- Job: with a second half, holds two modules of a robot arm together, face to face. A crew opens and closes it on site with one hand tool.
- Datum: the plane where the two flanges meet, and their common axis.
- Each flange has a lip 112 mm across, 3 mm thick at its edge. Behind it a 20° flank falls to a neck 100 mm across.
- Each module's shoulder starts 9.5 mm from the datum plane.
- The modules are 140 mm across; nothing should stand out past them.
- Load: up to 800 N m of bending across the joint, about 1,600 in an emergency stop. Pins in the flanges take the torque.
- Building site: dust, splashes, knocks.
- 200 a year, 20 to an arm.

The clamp has to turn a sideways squeeze into an axial pull, so its groove has the lips' own 20° flanks. Only the flanks may touch: the groove's floor is 114 mm across and the bore 102 mm, 1 mm clear of lip and neck all round.

Bending of 1,600 N m puts about 1,600,000 / (π × 53.5²) = 178 N on each millimetre of lip at the worst point, or about 36 MPa over 5 mm of flank. 7075 takes that easily. The band is 18 mm wide, which leaves 0.5 mm to each shoulder.

Both halves are the same part. One end has a clearance hole and a notch for an M5 head, the other a 13 mm deep M5 thread, so two screws close the pair. Each half stops 1 mm short of the middle, and the 2 mm gap leaves travel for tightening.

It is turned as a full ring, which gives groove and flanks in one setting, then milled down to a half, drilled and tapped.

The part in CadQuery (millimetres):

```python
"""Half clamp."""

import math
import cadquery as cq

SKIN_R = 70
BAND, BAND_BORE_R, BAND_GROOVE_R, BAND_GAP = 9, 51, 57, 1
CLAMP_SCREW_R, CLAMP_SEAT, CLAMP_NOTCH = 63, 8, 10
LIP_R = 56
LIP = 3
FLANK_ANGLE = 20
PITCH = 0.8
POINT = 0.3  # a drill's point, in diameters


def flank(r):
    """How far the coupling's flank lies from the mating face at a radius."""
    return LIP + (LIP_R - r) * math.tan(math.radians(FLANK_ANGLE))


# Ring with chamfered rims
clamp = (
    cq.Workplane("XY", origin=(0, 0, -BAND))
    .circle(SKIN_R)
    .circle(BAND_BORE_R)
    .extrude(2 * BAND)
    .edges("%CIRCLE")
    .chamfer(0.5)
)

# Coupling groove, its flanks carried on into the bore
groove_start = BAND_BORE_R - 1
groove = (
    cq.Workplane("XZ")
    .polyline([
        (groove_start, -flank(groove_start)),
        (BAND_GROOVE_R, -flank(BAND_GROOVE_R)),
        (BAND_GROOVE_R, flank(BAND_GROOVE_R)),
        (groove_start, flank(groove_start)),
    ])
    .close()
    .revolve(360, (0, 0), (0, 1))
)
clamp = clamp.cut(groove)

# Half of the ring, short of the middle by the gap
other_half = cq.Workplane("YZ", origin=(BAND_GAP, 0, 0)).rect(3 * SKIN_R, 4 * BAND).extrude(-2 * SKIN_R)
clamp = clamp.cut(other_half)

# Notch for the screw's head
notch = (
    cq.Workplane("YZ", origin=(CLAMP_SEAT, -SKIN_R, 0))
    .slot2D(2 * (SKIN_R - CLAMP_SCREW_R) + CLAMP_NOTCH, CLAMP_NOTCH)
    .extrude(SKIN_R)
)
clamp = clamp.cut(notch)

# SCREW
screw = (
    cq.Workplane("YZ", origin=(BAND_GAP, -CLAMP_SCREW_R, 0))
    .circle(5.5 / 2)
    .extrude(CLAMP_SEAT - BAND_GAP)
)
clamp = clamp.cut(screw)

# SCREW THREAD
d, depth = 5, 13
pilot, deep = d - PITCH, depth + 3 * PITCH
thread = (
    cq.Workplane("XY", origin=(BAND_GAP, CLAMP_SCREW_R, 0))
    .polyline([
        (0, 0),
        (0, d / 2),
        (depth, d / 2),
        (depth, pilot / 2),
        (deep, pilot / 2),
        (deep + POINT * pilot, 0),
    ])
    .close()
    .revolve(360, (0, 0), (1, 0))
)
clamp = clamp.cut(thread)

result = clamp
```
